Connect two terminals in a battery vehicle's switchgear, from a diode module's outlet to a contactor's inlet, for 50 A during two-hour charges. 150 a year.

Both terminals are M6 studs on 15 mm round pads, at the same height. From the point midway between the units, the studs stand at x = 18, y = -38 and x = -18, y = 38. Each unit has a plastic ridge between its two studs, 14 mm wide (x) and 36 long (y), centred at x = 0, y = ±38. The ridges stand 10 mm above the pads. The units' other studs, at x = -18, y = -38 and x = 18, y = 38, are at a different potential. The next unit begins at x = 35.

Nuts with spring washers clamp the joint. It is a closed bay, but some damp comes in with the air.

A straight bar from stud to stud would run into both ridges. So the link goes along each unit's side and crosses in the gap between them, a flat Z cut in one piece from copper sheet. Nothing is folded, and both ends lie flat on their pads.

It is 18 mm wide and 3.04 mm thick. That is 0.9 A/mm² at 50 A, and 1.5 beside the 7 mm stud holes, which is cool for hours. The arms pass the ridges with 2 mm to spare. The cross-piece spans y = -9 to 9, and the ridges begin at ±20, so it also stays well away from the other two studs.

The ends are round about the studs and cover the pads. The link is tumbled to take off burrs, then tinned, so the contact faces don't tarnish in damp air.

The part in CadQuery (millimetres):

```python
"""Charge link. From the charging diode's outlet across to its contactor's inlet."""

import cadquery as cq

SHEET = 3.04
STUD_X = 18
DIODE_AT = (-98, -38)
CHARGE_AT = (-98, 38)
LINK_W = 18
BEND_R = 4  # inside radius of the outline's two corners

studs = [(STUD_X, DIODE_AT[1]), (-STUD_X, CHARGE_AT[1])]

half = LINK_W / 2
inner = STUD_X - half
outer = STUD_X + half
bend_x = inner - BEND_R
bend_y = half + BEND_R

result = (
    cq.Workplane("XY")
    .moveTo(outer, DIODE_AT[1])
    .lineTo(outer, -bend_y)
    .tangentArcPoint((bend_x, half), relative=False)
    .lineTo(-bend_x, half)
    .tangentArcPoint((-inner, bend_y), relative=False)
    .lineTo(-inner, CHARGE_AT[1])
    .tangentArcPoint((-outer, CHARGE_AT[1]), relative=False)
    .lineTo(-outer, bend_y)
    .tangentArcPoint((-bend_x, -half), relative=False)
    .lineTo(bend_x, -half)
    .tangentArcPoint((inner, -bend_y), relative=False)
    .lineTo(inner, DIODE_AT[1])
    .tangentArcPoint((outer, DIODE_AT[1]), relative=False)
    .close()
    .extrude(SHEET)
    .faces(">Z")
    .workplane(origin=(0, 0, 0))
    .pushPoints(studs)
    .hole(7)
)
```
